- Drives a scrubbing brush from the ring gear of the neighbouring wheel.
- Datum: the end of the brush's driving square; outward is positive.
- Square: 8.6 mm with 1.2 mm corners, narrowing outward by 0.6° per side. It starts at a 16 mm journal's shoulder at −8.8 mm and has a hole for a 3.5 mm tapping screw.
- Ring gear: internal, 80 teeth, module 1.5, 20°, 42 mm between axes, toothed from −9.2 to +8.8 mm.
- The journal's plain bush has a 26 mm flange that ends at −10.2 mm; this part must keep it from working out.
- 75 rpm; about 0.3 N m in use, 2 N m if the brush jams.
- Wet, sandy, unlubricated; 120,000 a year.

With 42 mm between axes, the gear has 24 teeth and turns 3.3 times as fast as the ring. It is moulded in acetal, which needs no grease in water.

The jam case sizes the drive. The square socket is 8.6 mm deep; 2 N m on its four faces gives about 18 MPa at the edges of the flats. The screw therefore carries no torque and only holds the gear on, through a 2 mm end wall.

The 12 mm wide toothed rim and the 15.4 mm hub stand on a 2.8 mm web, open toward the wheel. This keeps the sections even, so the teeth shrink evenly, and lets half the screw head sink into the gear. The flat back lies 1.6 mm from the bush's flange and stops it from leaving its seat.

The model, in CadQuery:

```python
"""Brush gear. The brush core's square end takes its torque, so the screw takes none.
Origin on the gear's flat back, 8.6 mm inward of the square's end; z points outward. GEAR_Y and SQUARE_Y are measured from the machine's middle."""

import math
import cadquery as cq

WALL = 2.8
DRAFT = 0.6                          # least draft, on ribs, bosses and bores
CLEAR = 4.0
ROOT_R = 1.5                         # inside corners between walls
MODULE = 1.5
PINION_TEETH = 24
BACKLASH = 0.3
GEAR_Y, GEAR_W = 154.6, 12
SQUARE = 8.6
SQUARE_Y = 163.2


def slope(angle):
    return math.tan(math.radians(angle))


def polar(r, angle):
    return r * math.cos(math.radians(angle)), r * math.sin(math.radians(angle))


def gear_outline(teeth, z, root, tip, thick):
    """Involute teeth of 20 degrees; thick is measured on the pitch circle."""
    pitch = MODULE * teeth / 2
    base = pitch * math.cos(math.radians(20))

    def involute(r):
        a = math.acos(min(base / r, 1))
        return math.degrees(math.tan(a) - a)

    def half(r):
        return math.degrees(thick / 2 / pitch) + involute(pitch) - involute(r)

    def at(k, r, way):
        return cq.Vector(*polar(r, k * 360 / teeth + way * half(r)), z)

    edges = []
    for k in range(teeth):
        edges += [
            cq.Edge.makeThreePointArc(at(k, root, -1), at(k, pitch, -1), at(k, tip, -1)),
            cq.Edge.makeLine(at(k, tip, -1), at(k, tip, 1)),
            cq.Edge.makeThreePointArc(at(k, tip, 1), at(k, pitch, 1), at(k, root, 1)),
            cq.Edge.makeLine(at(k, root, 1), at(k + 1, root, -1)),
        ]
    return cq.Wire.assembleEdges(edges)


def toothed(teeth, z0, z1):
    """A spur gear, narrowing from z0 to z1 by its draft."""
    pitch, lean = MODULE * teeth / 2, abs(z1 - z0) * slope(DRAFT)
    root, tip = pitch - 1.2 * MODULE, pitch + MODULE
    thick = math.pi * MODULE / 2 - BACKLASH / 2
    outlines = [
        gear_outline(teeth, z0, root, tip, thick),
        gear_outline(teeth, z1, root - lean, tip - lean, thick - 2.2 * lean),
    ]
    return cq.Workplane(obj=cq.Solid.makeLoft(outlines, True))


def cored_gear(hub_d):
    """24 teeth on a rim and web, open toward the wheel."""
    lean = GEAR_W * slope(DRAFT)
    pocket = (
        cq.Workplane("XZ")
        .polyline([
            (hub_d / 2, WALL),
            (27 / 2, WALL),
            (27 / 2 + lean, WALL + GEAR_W),
            (hub_d / 2 - lean, WALL + GEAR_W),
        ])
        .close()
        .revolve(360, (0, 0, 0), (0, 1, 0))
        .faces("<Z").edges().fillet(ROOT_R)
    )
    return toothed(PINION_TEETH, 0, GEAR_W).cut(pocket)


seat = SQUARE_Y - GEAR_Y
hub_end = cq.Workplane("XY", origin=(0, 0, seat + 2)).circle(20 / 2).extrude(GEAR_W)
square = (
    cq.Workplane("XY")
    .placeSketch(cq.Sketch().rect(SQUARE + 0.15, SQUARE + 0.15).vertices().fillet(1))
    .extrude(seat, taper=DRAFT)
)
screw_hole = cq.Workplane("XY", origin=(0, 0, seat)).circle(CLEAR / 2).extrude(2)

result = cored_gear(15.4).cut(hub_end).cut(square).cut(screw_hole)
```
